- Joins three skins of an egg-shaped robot body behind its right side seams, and guides the edge of a fourth, which must come off for service.
- Datum: egg's middle (x to the right as seen from the front, y rearward), floor (z).
- All skins are 3 mm thick plastic. Their outside at y = 0 lies at x = 215, 230, 238, 239 for z = 404, 524, 643, 757, and about 5 less at y = -50.
- Front shell ends at y = -28.6. Side band runs from -28 to -0.3. The removable rear shell starts at 0.3. A face border meets the first two: its lower edge climbs from z = 675 at y = -50 to 765 at y = -28, and from there it runs on up beside the band.
- A flange inside the skins reaches up to z = 406.
- Inward, the space is free to x = 200.
- Load: handling the joined face, and pushes of about 80 N.
- 100 a year.

The strip must lie on a surface curved both ways, and only 100 are needed. Laser-sintered PA12 follows that surface without a tool, and its slight roughness holds adhesive.

It covers y = -50 to 12 and z = 412 to 785, with 8 mm corners. That gives 21 mm of bond on the front shell, the band's whole 27.7 mm width, and a grip on the border at the top. The foot stays 6 mm above the flange. The last 12 mm reach past the seam, where the rear shell laps over them unglued: its edge can be pushed in no more than 0.15 below the band, and still lifts away. The strip cannot keep that edge from standing out; this rests on the rear shell's own shape and screws.

The outer face is 0.15 inside the skins for the glue. At 5.35 mm the strip is thicker than the skins it joins, so it shapes their edges and not the other way round. It stays just outside x = 200.

The part in CadQuery (millimetres):

```python
"""Flank strip right."""

import math
import cadquery as cq

BOND = 0.15  # glue line
WALL = 3  # formed skins
EGG = tuple((z, -a, a, -b, b, full, full) for z, a, b, full in (
    (136, 62, 32, 0), (200, 122, 90, 0), (291, 190, 155, 0.02), (403, 218, 197, 0.09), (524, 230, 213, 0.11), (643, 240, 216, 0.08),
    (762, 240, 214, 0.05), (850, 232, 196, 0.06), (917, 216, 149, 0.12), (973, 181, 111, 0.22), (1007, 122, 81, 0.3)))
FLANK_Y, FLANK_Z, FLANK_T = (-50, 12), (412, 785), 5.5  # bonded behind the side seams; the rear shell laps over its edge


def skin_point(rows, s, turn):
    """The point of a skin at station s (0 at the lower pole, 1 a section) and at an angle round it: a cubic B-spline over the sections."""
    def ring(k):
        size = 1 if 0 < k <= len(rows) else 0 if k in (0, len(rows) + 1) else -1
        z, x0, x1, y0, y1, flank, end = rows[min(max(k - 1, 0), len(rows) - 1)]
        c, n = math.cos(turn), math.sin(turn)
        return ((x0 + x1 + size * (x1 - x0) * c * (1 + flank * n * n)) / 2, (y0 + y1 + size * (y1 - y0) * n * (1 + end * c * c)) / 2, z)

    k, t = int(s), s % 1
    weights = ((1 - t) ** 3, 3 * t ** 3 - 6 * t * t + 4, -3 * t ** 3 + 3 * t * t + 3 * t + 1, t ** 3)
    return cq.Vector(*(sum(w * v for w, v in zip(weights, values)) / 6 for values in zip(*(ring(k + i) for i in (-1, 0, 1, 2)))))


def skin(rows, out=0.0):
    """The smooth solid of these sections, grown by out all round."""
    around, count, step, wires = 36, 3 * len(rows) + 3, 0.001, []
    for i in (0, 0.4, *range(1, count), count - 0.4, count):
        s, points = 0.12 + (len(rows) + 0.76) * i / count, []
        for j in range(around):
            turn = math.radians(95 + 360 * j / around)
            here = skin_point(rows, s, turn)
            normal = (skin_point(rows, s, turn + step) - here).cross(skin_point(rows, s + step, turn) - here).normalized()
            points.append(here + normal * out)
        if i in (0, count):
            level = sum(p.z for p in points) / around
            points = [cq.Vector(p.x, p.y, level) for p in points]
        edge = cq.Edge.makeSpline(points, periodic=True, parameters=list(range(around + 1)))
        wires.append(cq.Wire.assembleEdges([edge]))
    return cq.Workplane(obj=cq.Solid.makeLoft(wires))


result = (
    cq.Workplane("YZ", origin=(150, sum(FLANK_Y) / 2, sum(FLANK_Z) / 2))
    .rect(FLANK_Y[1] - FLANK_Y[0], FLANK_Z[1] - FLANK_Z[0])
    .extrude(150)
    .edges("|X")
    .fillet(8)
    .intersect(skin(EGG, -WALL - BOND))
    .cut(skin(EGG, -WALL - FLANK_T))
)
```
